A printing press has four arms that swing its screens from level up to 52°. All positions are from the hinge axis, along and below the arm's centre line.

- Hinge: a steel tube 20 mm across passes through the arm and is joined to it. The hinge brackets are 61 mm apart inside, and the axis is 27 mm above the turntable.
- Tip: a 4 mm plate, which carries the screen clamp, is joined square to the end at 269 mm.
- Heel: at 52° a 4 mm plate, 30 x 54 mm, must lie parallel to the turntable, with its upper face 15 mm below the axis.
- Underside: an M6 levelling screw at 180 mm with a lock nut that bears on the arm, and a 5 mm guide fin from 189 to 224 mm.
- Two guide rollers can be set for an arm 40 to 60 mm wide.
- Bending moment near the hinge: 20 Nm.
- 8,000 a year.

Four things are joined to this arm and it must not twist, so I take closed tube that welds: 50 x 30 x 1.5 mm in S355, sawn to length. The 50 mm width suits the rollers and leaves 5.5 mm to each bracket. Bending gives 20,000 / 2,360 = 8.5 MPa, so the tube is there for stiffness.

The tip is cut square at 269 mm. The heel is cut at 52° to the arm's axis, 15 mm from the hinge. When the arm is up, that cut is level, and the heel plate lies flat on it without a wedge. Between the cut and the 20 mm hinge hole, 5 mm of side wall remains.

A 1.5 mm wall is too thin to tap for the levelling screw. The underside has a 9 mm hole, lightly countersunk, for a flush M6 rivet nut, so the lock nut can draw up flat against the underside.

The part in FreeCAD (millimetres):

```python
"""Arm."""

from math import radians, sin, tan
import FreeCAD as App
import Part
from FreeCAD import Vector

WALL = 1.5
LIFT = 52
CROSS_D = 20
ARM_W, ARM_H, ARM_L = 50, 30, 269
HEEL_DROP = 15
HEEL = HEEL_DROP / sin(radians(LIFT))
STOP_AT = 180
STOP_NUT_HOLE = 9


def rounded_bar(width, height, radius):
    bar = Part.makeBox(
        ARM_L + 2 * HEEL, width, height, Vector(-2 * HEEL, -width / 2, -height / 2)
    )
    long_edges = [e for e in bar.Edges if abs(e.tangentAt(e.FirstParameter).x) > 0.99]
    return bar.makeFillet(radius, long_edges)


# rounded rectangular tube, open at both ends
arm = rounded_bar(ARM_W, ARM_H, 2 * WALL).cut(
    rounded_bar(ARM_W - 2 * WALL, ARM_H - 2 * WALL, WALL)
)

# slanted heel
run = ARM_H / tan(radians(LIFT))
heel_profile = Part.makePolygon(
    [
        Vector(-HEEL - run, -ARM_W, ARM_H),
        Vector(-HEEL + run, -ARM_W, -ARM_H),
        Vector(-4 * HEEL, -ARM_W, -ARM_H),
        Vector(-4 * HEEL, -ARM_W, ARM_H),
        Vector(-HEEL - run, -ARM_W, ARM_H),
    ]
)
heel_cut = Part.Face(heel_profile).extrude(Vector(0, 2 * ARM_W, 0))

cross_hole = Part.makeCylinder(
    CROSS_D / 2, 2 * ARM_W, Vector(0, -ARM_W, 0), Vector(0, 1, 0)
)

# countersunk stop hole, 90 degrees
stop_at = Vector(STOP_AT, 0, -ARM_H / 2)
sink_r = (STOP_NUT_HOLE + 1) / 2
stop_hole = Part.makeCylinder(STOP_NUT_HOLE / 2, 2 * WALL, stop_at)
stop_sink = Part.makeCone(sink_r, 0, sink_r, stop_at)

result = arm.cut(heel_cut).cut(cross_hole).cut(stop_hole).cut(stop_sink)
Part.show(result)
```
